A rack cable duct needs a front cover, 60,000 a year, that hides the cords, snaps on by hand, swings open on either long edge and stays open, with an edge releasing at 10 to 30 N. Measured from the rail plane, rack centre and mid-height, it holds on four bars of 4.4 mm diameter at x = ±171, 72.5 in front and 18.0 above and below; each lies on three prongs 3.2 wide at 12.15 pitch, rounded R6 about the bar's axis on the side toward mid-height, with a nose reaching 6.5. Posts at x = ±205.75 end 66.5 in front with 20.6 between them, and can carry it; finger tips reach 79 in front, rack screws stand at x = ±232.55, and the door allows 100. It works indoors at 0 to 60 °C and must meet UL 94 V-0.

The latch has to be part of the piece, so it is moulded in ABS V-0, which bears small snap strains.

- The plate is 434 x 48 x 2: short enough to leave the rack screws free, and tall enough to overhang its flanges by 2.3 for a fingertip. Two ribs 7 high stiffen it.
- At each bar two hooks, 7.6 wide, fit between the prongs and reach 0.85 behind the bar. They need a slide at each end of the mould.
- A jaw 30 wide and 1.15 thick at its root bears under the prongs and keeps the bar hooked as the cover turns. It gives about 0.5 to pass the noses, which then prop the cover. Its snap strain must be tested, since it is short.
- A tongue at each end enters 5 between the posts with 0.2 of play above and below. Its R5 nose lifts a sagging cover into place.

The part in CadQuery (millimetres):

```python
"""Cover."""

from math import radians, tan
import cadquery as cq

PANEL_H = 43.66
FRONT_T = 3
DRAFT = 0.5
SIDE_DRAFT = 1
LAND, PLAY, RUN = 0.5, 0.2, 0.05  # least edge; room between pieces; room in the hinges
FINGERS = 11
PITCH = 34.2
TOP_Z = PANEL_H / 2 - 1.6
HINGE_X = PITCH * (FINGERS - 1) / 2
RIDGE_Y = -66.5
TIP_W = 27.5
BAR_R = 2.2
PIVOT_Y = -72.5
PRONG_T = 3.2
PRONG_R = 6
PIVOT_Z, PRONG_PITCH = TOP_Z - BAR_R, (TIP_W - PRONG_T) / 2
POST_X = 205.75
POST_H = 10.5
COVER_L, COVER_H, COVER_T, CORNER_R, EDGE_R = 434, 48, 2, 2, 0.8
FACE_Y, FLANGE_Y, FLANGE_T = -83, -71.8, 1.3
SPINE_Z, SPINE_T, SPINE_H, FOOT_R = 4.5, 1.2, 7, 0.5  # two ribs stiffen the plate
HOOK_W, BARB, HOOK_L, RAMP = 7.6, 0.9, 3.5, 30  # two hooks reach behind each bar, between its prongs
JAW_W, JAW_T, JAW_L = 30, 1.15, 13.5  # a springy jaw under the prongs keeps the bar in its hooks
TONGUE_IN, TONGUE_ANGLE, TONGUE_R = 5, 20, 5  # a round-nosed tongue between each pair of end posts lifts and carries the shut cover
MID, BACK_Y = COVER_H / 2, FACE_Y + COVER_T
FLANGE_Z, JAW_Z = TOP_Z + RUN, PIVOT_Z - PRONG_R - RUN


def rise(run, angle=DRAFT):
    return run * tan(radians(angle))


def drafted(width, corners):
    """A (y, z) section drawn out along x, as wide as given at the plate and narrowing away from it."""
    half, tip = width / 2, width / 2 - rise(MID, SIDE_DRAFT)
    slab = (
        cq.Workplane("XY")
        .polyline([(-half, BACK_Y), (half, BACK_Y), (tip, BACK_Y + MID), (-tip, BACK_Y + MID)])
        .close()
        .extrude(MID)
    )
    return slab.intersect(cq.Workplane("YZ").polyline(corners).close().extrude(width, both=True))


def hook_face():
    """(y, z) from the root to the tip of the face with which an upper hook lies on its bar, at 45 degrees."""
    root = PIVOT_Y + rise(FLANGE_Z - PIVOT_Z, 45 / 2)
    return (root, FLANGE_Z), (root + BARB, FLANGE_Z - BARB)


def clip():
    """What the cover has for one upper hinge finger: between its prongs two hooks and two seats for the bar, and under them the jaw."""
    root, tip = hook_face()
    end, seat, crown = PIVOT_Y + HOOK_L, PIVOT_Y - BAR_R - RUN, FLANGE_Z + FLANGE_T
    mouth = tip[1] + rise(end - tip[0] - PLAY, RAMP)
    hook = drafted(HOOK_W, [
        (PIVOT_Y - 2 * LAND, FLANGE_Z), root, tip, (tip[0] + PLAY, tip[1]), (end, mouth),
        (end, mouth + LAND), (FLANGE_Y, crown), (PIVOT_Y - 2 * LAND, crown),
    ])
    rest = drafted(HOOK_W, [
        (BACK_Y, PIVOT_Z), (BACK_Y, PIVOT_Z - SPINE_T),
        (seat, PIVOT_Z - SPINE_T + rise(seat - BACK_Y)), (seat, PIVOT_Z),
    ])
    heel, toe = JAW_Z + rise(PIVOT_Y - BACK_Y), BACK_Y + JAW_L
    part = drafted(JAW_W, [
        (BACK_Y, heel), (BACK_Y, heel - JAW_T), (toe, heel - JAW_T + rise(JAW_L)),
        (toe, heel - LAND), (toe - 2 * LAND, heel - rise(JAW_L - 2 * LAND)),
    ])
    for x in (-PRONG_PITCH / 2, PRONG_PITCH / 2):
        part = part.union(hook.translate((x, 0, 0))).union(rest.translate((x, 0, 0)))
    return part


clips, lean, crown = clip(), rise(FLANGE_Y - BACK_Y), FLANGE_Z + FLANGE_T
back = cq.Plane(origin=(0, BACK_Y, 0), xDir=(-1, 0, 0), normal=(0, 1, 0))
flange = drafted(COVER_L - 2 * PLAY, [
    (BACK_Y, crown + lean), (BACK_Y, FLANGE_Z - lean), (PIVOT_Y - LAND, FLANGE_Z),
    (FLANGE_Y, crown - LAND), (FLANGE_Y, crown),
])
between = TOP_Z - POST_H + rise(-RIDGE_Y - FRONT_T) - PLAY
tongue = (
    cq.Workplane("YZ")
    .polyline([
        (BACK_Y, 0), (BACK_Y, between + rise(RIDGE_Y - BACK_Y)), (RIDGE_Y, between),
        (RIDGE_Y + TONGUE_IN, between - rise(TONGUE_IN, TONGUE_ANGLE)), (RIDGE_Y + TONGUE_IN, 0),
    ])
    .close()
    .extrude(COVER_L / 2, both=True)
    .faces(">Y").edges(">Z").fillet(TONGUE_R)
)

# Tongues
cover = (
    cq.Workplane(back)
    .rarray(2 * POST_X, 1, 2, 1)
    .rect(SPINE_T + RUN, COVER_H)
    .extrude(RIDGE_Y + TONGUE_IN - BACK_Y, taper=DRAFT)
    .intersect(tongue)
)

# Upper flange, with a lead-in at its edge, upper rib and clips; the lower half is alike
rib = cq.Workplane(back).center(0, SPINE_Z).rect(2 * POST_X, SPINE_T).extrude(SPINE_H, taper=DRAFT)
cover = cover.union(flange).union(rib)
for x in (-HINGE_X, HINGE_X):
    cover = cover.union(clips.translate((x, 0, 0)))
cover = cover.union(cover.mirror("XY"))

# Plate
plate = (
    cq.Workplane("XZ", origin=(0, BACK_Y, 0))
    .placeSketch(cq.Sketch().rect(COVER_L, COVER_H).vertices().fillet(CORNER_R))
    .extrude(COVER_T, taper=SIDE_DRAFT)
    .faces("<Y").edges().fillet(EDGE_R)
)
cover = cover.union(plate)
cover = (
    cover.edges("|X")
    .filter(lambda e: abs(e.Center().y - BACK_Y) < 0.01)
    .filter(lambda e: abs(e.Center().z) < MID - LAND and e.Length() > 2 * SPINE_T)
    .fillet(FOOT_R)
)

result = cover
```
